- Closes a belt conveyor from below, so no hand gets into the belt where it meets its rollers. It also carries packs from the tunnel's mouth to the belt.
- Datum: tail roller axis (x, downstream positive) and top of the two cross-bars (z).
- Roller axes at x = 0 and 1,165, z = 60. The belt's outside radius there is 40.1, its top run at z = 100.1.
- Side plates: inner faces 186 apart, from x = -35 to 1,231, lower edges at z = 0.
- Tunnel: mouth at x = -225, side walls down to z = 46.
- Packs: up to 5 kg, at least 150 long.
- Quantity: 20 a year. Indoors, painted.

One strip of sheet with two opposite bends does the carrying and, with a cheek at each side, the guarding. The floor lies on the cross-bars, 18 mm under the belt. At x = -55 it turns up, 14 mm clear of the belt round the tail roller, then turns out as a shelf to the tunnel's mouth. The shelf's top is level with the belt. Packs cross 59 mm from the flat of the shelf to the roller's crown, so any over 118 mm long stay up.

The cheeks keep fingers out at the sides. Without them, a gap 19 mm wide is open on each side between the upright and the ends of the side plates, from the floor to the tunnel's walls. The belt meets the tail roller 37 mm from it, and a gap that wide must be 120 mm away (ISO 13857). Each cheek is a plate of the same sheet, 25 x 90, with a corner clipped for the bend. It stands on the floor's edge and is welded to the upright. It laps the side plate's inner face by 6 mm, and is welded to that once the pan is in place.

A 5 kg pack on the shelf's end bends the shelf, where it leaves the upright, with 49 x 170 / (186 x 1.9² / 6) = 74 MPa, which 1.9 mm DC01 takes without setting. From there the cheeks pass the load to the side plates.

The width is 186, to weld between the side plates. Laser cutting and two folds need no tooling of its own. The strip's cut edges are chamfered 0.4, because hands come near the mouth. The cheeks are small, and are tumbled.

The part in CadQuery (millimetres):

```python
"""Feed pan. z = 0 is the top of the cross-bars, as in the brief, but the tail roller's axis is at x = 95 here."""

import cadquery as cq

SHEET = 1.9
PLATE_6 = 6.35
EDGE_BREAK = 0.4  # the chamfer on cut edges; it follows both bends
PICK_Z = 1020
BAR = 50.8
BELT_T = 2
FEED_RUN = (1165, 160)
FEED_DRIVE_X = 1260
DRUM_D = 76.2
SIDE_PLAY = 13
SIDE_LOW = -60
SIDE_TAIL = 66
BELT_RISE = DRUM_D / 2 + BELT_T
FEED_TUNNEL_FROM = -130
CHEEK_W, CHEEK_H = 25, 90  # from the upright to 6 past the side plate's end, and from the floor to just under the shelf's bend


def half_width(run):
    """From the belt's middle to the outside of a side plate."""
    return run[1] / 2 + SIDE_PLAY + PLATE_6


TRESTLE_Z = PICK_Z - BELT_RISE + SIDE_LOW - BAR
FEED_LOW = TRESTLE_Z + BAR


def feed_pan_blank():
    """Shuts the belt's nips off from below; its shelf is the floor of the tunnel's mouth."""
    t, w, tail, shelf = SHEET, half_width(FEED_RUN) - PLATE_6, FEED_DRIVE_X - FEED_RUN[0] - 55, PICK_Z - 1 - FEED_LOW
    end = FEED_DRIVE_X + SIDE_TAIL - 2
    x0, x1 = tail - t / 2, tail + t / 2
    z0, z1 = shelf - t / 2, shelf + t / 2
    near = cq.selectors.NearestToPointSelector
    return (
        cq.Workplane("XZ")
        .polyline([(end, 0), (end, t), (x1, t), (x1, z1), (FEED_TUNNEL_FROM, z1), (FEED_TUNNEL_FROM, z0), (x0, z0), (x0, 0)])
        .close()
        .extrude(w, both=True)
        # bent to an inside radius of 1.5 t
        .edges(near((x1, 0, t)) + near((x0, 0, z0)))
        .fillet(1.5 * t)
        .edges(near((x0, 0, 0)) + near((x1, 0, z1)))
        .fillet(2.5 * t)
    )


def feed_pan_cheek(start):
    """Shuts one side between the upright and the side plate. A corner is clipped for the bend."""
    t, x = SHEET, FEED_DRIVE_X - FEED_RUN[0] - 55 + SHEET / 2
    return (
        cq.Workplane("XZ")
        .workplane(offset=start)
        .polyline([(x + 2 * t, t), (x + CHEEK_W, t), (x + CHEEK_W, t + CHEEK_H), (x, t + CHEEK_H), (x, 3 * t)])
        .close()
        .extrude(t)
    )


w = half_width(FEED_RUN) - PLATE_6

blank = feed_pan_blank().faces("<X or >X or <Y or >Y").edges().chamfer(EDGE_BREAK)

# welded on after the strip's edges are broken
result = blank.union(feed_pan_cheek(-w)).union(feed_pan_cheek(w - SHEET))
```
